Design the wheel that brings torque onto the last shaft but one of a micro servo. A ten-tooth pinion drives it at 5.5 mm centres: module 0.2, 25°, shift +0.3, ratio 4.5. Our finest hob is coarser than this.

The wheel sits on a hardened shaft whose own ten teeth (module 0.3, 25°, shift +0.3, thinned by 0.01 mm, root 2.43 mm) are shortened to 3.2 mm across over a length of 1.75 mm. Below that they stand at 3.72 mm and form a shoulder. The wheel must not move on the shaft, and must go on from above by hand.

The output shaft passes 6.45 mm away, with a neck 3.2 mm across and 2.15 mm high between two larger shoulders, starting 0.25 mm below the wheel's own shoulder; the wheel's rim runs inside that neck. Stall torque is 0.39 N m. It lives in grease, at 5,000 a year.

Ratio and centres give 45 teeth of module 0.2. They are too fine for our hobs, so the wheel is metal injection moulded in 16MnCr5 and case hardened. Stall puts 390 ÷ 4.5 = 87 N on the teeth.

The tip diameter is 9.28 mm. Its rim reaches to 1.81 mm from the output axis, clear of the neck's 1.6 mm radius. The face is 1.75 mm, the full length of the seat, and leaves 0.25 mm below it and 0.15 mm above it in the neck.

The hole has the shaft's tooth form, so teeth carry the torque and no key is needed. A press fit would be unsafe: moulded parts scatter by a few tenths of a per cent, about 0.01 mm here, and a hard hub won't yield. The hole therefore slides on with 0.02 mm of play, filled with retaining compound, and has 0.045 mm at the shaft's roots. The gate lies in a 0.1 mm deep dimple in the lower face, clear of the shoulder.

CAD program (CadQuery, mm):

```python
"""Third gear."""

import math
import cadquery as cq


class Teeth:
    def __init__(self, module, angle, count, shift, addendum, dedendum, thinning):
        self.module, self.angle, self.count, self.shift = module, angle, count, shift
        self.addendum, self.dedendum, self.thinning = addendum, dedendum, thinning


class Stage:
    def __init__(self, pinion, wheel):
        self.pinion, self.wheel = pinion, wheel


def spur_stage(module, angle, counts, shifts, addenda, dedendum, thinning):
    return Stage(*(Teeth(module, angle, *own, dedendum, thinning) for own in zip(counts, shifts, addenda)))


STAGE_3 = spur_stage(0.2, 25, (10, 45), (0.3, -0.3), (0.85, 1), 1.25, 0.02)
STAGE_4 = spur_stage(0.3, 25, (10, 33), (0.3, -0.3), (0.9, 1), 1.25, 0.01)
GLUE_PLAY = 0.02
THIRD_FACE = 1.75
THIRD_SEAT_D = 3.2
PINION = STAGE_4.pinion
THIRD_HOLE = Teeth(
    PINION.module, PINION.angle, PINION.count, PINION.shift, PINION.addendum,
    dedendum=1.1, thinning=PINION.thinning - GLUE_PLAY,
)
DIMPLE_D, DIMPLE_H, DIMPLE_R = 1, 0.1, 3  # the gate lies sunk, clear of the shaft's shoulder


def polar(r, angle):
    return (r * math.cos(angle), r * math.sin(angle))


def tip_d(teeth):
    return teeth.module * (teeth.count + 2 * teeth.shift + 2 * teeth.addendum)


def tooth_flank(teeth, top_d):
    """The radius at the bottom of the gap, and one flank of the tooth on +x as five points (radius, angle) of the involute."""
    alpha, pitch_r = math.radians(teeth.angle), teeth.module * teeth.count / 2
    base_r, root_r = pitch_r * math.cos(alpha), pitch_r + teeth.module * (teeth.shift - teeth.dedendum)
    thickness = teeth.module * (math.pi / 2 + 2 * teeth.shift * math.tan(alpha)) - teeth.thinning
    half = thickness / (2 * pitch_r) + math.tan(alpha) - alpha
    # The root is one full round, tangent to both flanks
    gap, start = math.pi / teeth.count - half, 0
    for _ in range(100):
        start = max(0, root_r / base_r - math.tan(math.pi / 4 - (gap + start) / 2))
    end = math.sqrt((top_d / 2 / base_r) ** 2 - 1)
    rolls = [start + (end - start) * k / 4 for k in range(5)]
    return root_r, [(base_r * math.hypot(1, roll), half - roll + math.atan(roll)) for roll in rolls]


def gear_outline(teeth, top_d):
    """Involute teeth out to top_d, the first on +x."""
    root_r, involute = tooth_flank(teeth, top_d)
    foot_r, foot_angle = involute[0]
    step = 2 * math.pi / teeth.count
    outline = cq.Workplane("XY").moveTo(*polar(foot_r, -foot_angle))
    for k in range(teeth.count):
        middle = k * step
        rising = [polar(r, middle - angle) for r, angle in involute]
        falling = [polar(r, middle + angle) for r, angle in reversed(involute)]
        outline = (
            outline.spline(rising[1:], includeCurrent=True)
            .threePointArc(polar(top_d / 2, middle), falling[0])
            .spline(falling[1:], includeCurrent=True)
            .threePointArc(polar(root_r, middle + step / 2), polar(foot_r, middle + step - foot_angle))
        )
    return outline.close()


wheel = gear_outline(STAGE_3.wheel, tip_d(STAGE_3.wheel)).extrude(THIRD_FACE)
hole = gear_outline(THIRD_HOLE, THIRD_SEAT_D + GLUE_PLAY).extrude(THIRD_FACE)
dimple = cq.Workplane("XY").moveTo(DIMPLE_R, 0).circle(DIMPLE_D / 2).extrude(DIMPLE_H)

result = wheel.cut(hole).cut(dimple)
```
